Inside a welding-wire feeder, one inner wall carries the spool and the wire drive, and the carrying handle lifts the whole feeder by it. Zero is the middle of the case floor's underside: x across, y along, z up.

The case is 204 mm wide and 557 long inside. The floor's top is at z = 1.5, and the lid's underside at 348.5. Spool hub and drive sit against a face at x = -27 and have M5 threads facing it: three on a 16 mm radius round y = 110, z = 174, and three at (y, z) = (-225, 30), (-135, 30), (-180, 112). The 15 kg spool's middle is 62 mm off that face. The handle has four M5 screws at x = ±12, y = ±90, through the lid. The full feeder weighs 34 kg. The motor lead crosses at y = -180, z = 270. Make 100 a year.

Spool, drive and handle all load this wall, so it has to join floor and lid in one piece. I bend it as a channel from 3.04 mm S235: a web at x = -30 and two 55 mm flanges toward the spool side. The lower flange is welded to the floor. The upper one lies under the lid and reaches x = 25, so the handle can sit over the case's middle.

Lifting decides the thickness. 34 kg hangs 28 mm from the web: 334 x 28.5 = 9,500 N mm over the 180 mm between the handle's feet, or about 34 MPa. Half the thickness would see four times that, before any jerk.

Hub and drive are screwed from behind through plain 5.5 mm holes. The handle gets self-clinching nuts, because the flange's underside is out of reach behind the spool. A 20 mm hole takes the lead's grommet. At 548 mm long, the wall clears the case's end bends.

CAD program (CadQuery, mm):

```python
"""Feeder partition."""

import math
import cadquery as cq

CLEAR = {2.5: 2.9, 3: 3.4, 4: 4.5, 5: 5.5, 6: 6.6, 8: 9, 10: 11}
CLINCH_D = 6.4
SHEET_T = 1.52
DECK_T = 3.04
FEEDER = (210, 560, 350)
PARTITION_X = -30
PARTITION_FLANGE = 55
SPOOL_AT = (110, 174)
ROLLS_Y = -180


def circle_of(screws, centre):
    """The places of a ring of screws (thread, radius, count)."""
    _, r, count = screws
    angles = [2 * math.pi * k / count for k in range(count)]
    return [(centre[0] + r * math.cos(a), centre[1] + r * math.sin(a)) for a in angles]


def bend_radius(t):
    return math.ceil(2 * t) / 2 * (1 if t < 3 else 1.5)


FEEDER_HANDLE_L = 180

drive_screws = [(ROLLS_Y + y, z) for y, z in ((-45, 30), (45, 30), (0, 112))]
spindle_screws = circle_of((5, 16, 3), SPOOL_AT)

top, long = FEEDER[2] - SHEET_T, FEEDER[1] - 12
height = top - SHEET_T
bend = bend_radius(DECK_T)

# The folded sheet: a channel that is open towards +x
inside = (
    cq.Workplane("XY", origin=(PARTITION_X + DECK_T, 0, SHEET_T + DECK_T))
    .box(PARTITION_FLANGE, long + 2, height - 2 * DECK_T, centered=(False, True, False))
    .edges("|Y and <X")
    .fillet(bend)
)
partition = (
    cq.Workplane("XY", origin=(PARTITION_X, 0, SHEET_T))
    .box(PARTITION_FLANGE, long, height, centered=(False, True, False))
    .edges("|Y and <X")
    .fillet(bend + DECK_T)
    .cut(inside)
)

# Holes in the web
web = cq.Workplane("YZ", origin=(PARTITION_X, 0, 0))
partition = partition.cut(
    web.pushPoints(drive_screws + spindle_screws).circle(CLEAR[5] / 2).extrude(DECK_T)
).cut(
    web.center(ROLLS_Y, 270).circle(20 / 2).extrude(DECK_T)
)

# Clinch nuts of the feeder's top, in the upper flange
partition_nuts = (
    cq.Workplane("XY", origin=(0, 0, top))
    .rarray(2 * 12, FEEDER_HANDLE_L, 2, 2)
    .circle(CLINCH_D / 2)
    .extrude(-DECK_T)
)
partition = partition.cut(partition_nuts)

result = partition
```
